Please design the pivot between a washer hood's carrier plate and the rod that lifts it.

Measure from the plate's face towards the rod. The plate is 3 mm thick, with a hole of 8.1 mm. The rod is 4 mm thick and runs from 14 to 18 mm. It holds a plastic bush with an 8 mm bore, 5.5 mm long in all. The bush's flange is 1 mm thick, 15 mm across, and faces the plate. A washer 1.6 mm thick and an E-clip DIN 6799 size 7, 0.9 mm thick, go on the far side. The rod should float 0.2 mm each way.

It turns through up to 75 degrees at each opening. Allow 100 N across the rod. It runs unlubricated in warm cleaner spray, and the rod must come off for service. Twelve thousand a year.

The bush's flange begins at 13 mm, so with 0.2 mm of float the shoulder lies at 12.8. From there, bush, washer and float take 5.5 + 1.6 + 0.4 = 7.5 mm, which puts the clip's groove at 20.3 mm.

The pin is turned from 304 bar: the journal runs bare in a dry plastic bush, and rust would grind it. The journal is 7.9 mm, for 0.1 mm of play in the bore. The body is 14 mm across, so that it backs nearly the whole flange.

A spigot of 8 mm goes 2 mm into the plate and leaves 1 mm of the hole's depth for the weld. That is the most loaded section: 100 N at 15.8 mm gives 1,580 / 50.3 = 31.4 MPa. The groove is 0.95 mm wide, with 2 mm of pin beyond it to back the clip.

The model, in CadQuery:

```python
"""Hood pin."""

import cadquery as cq

LINK_PLATE = 3  # the plate that carries the pin
EDGE = 0.3  # chamfer on turned pieces
ROD_X = 328
PIN_D = 8
PIN_BODY = 14
PIN_PLAY = 0.1
PIN_SPIGOT = 2
PIN_GRIP = 7.5
PIVOT_CLIP = (7, 14, 0.9)
CLIP_PLAY = 0.05
BUSH_T = 1
BUSH_FLOAT = 0.2
HOOD_PLATE_X = 345


def turned(profile):
    """A profile of (r, z) revolved about z."""
    return cq.Workplane("XZ").polyline(profile).close().revolve(360, (0, 0, 0), (0, 1, 0))


def stand_off(length, deep):
    """Profile of a pin's spigot, which is welded so deep into its wall or plate, and of its body."""
    spigot, body = PIN_D / 2, PIN_BODY / 2
    return [(0, -deep), (spigot - EDGE, -deep), (spigot, EDGE - deep), (spigot, 0), (body - EDGE, 0), (body, EDGE), (body, length - EDGE), (body - EDGE, length)]


def clipped_end(d, z, clip):
    """Profile of a journal's end, with the groove for an E-clip at z."""
    r, root, land = d / 2, clip[0] / 2, z + clip[2] + CLIP_PLAY
    return [(r, z), (root, z), (root, land), (r, land), (r, land + 1.5), (r - 0.5, land + 2), (0, land + 2)]


seat_x = HOOD_PLATE_X - LINK_PLATE
deep = PIN_SPIGOT

shoulder, journal = seat_x - ROD_X - BUSH_T - BUSH_FLOAT, PIN_D - PIN_PLAY
pin = turned([*stand_off(shoulder, deep), (journal / 2, shoulder), *clipped_end(journal, shoulder + PIN_GRIP, PIVOT_CLIP)])

result = pin
```
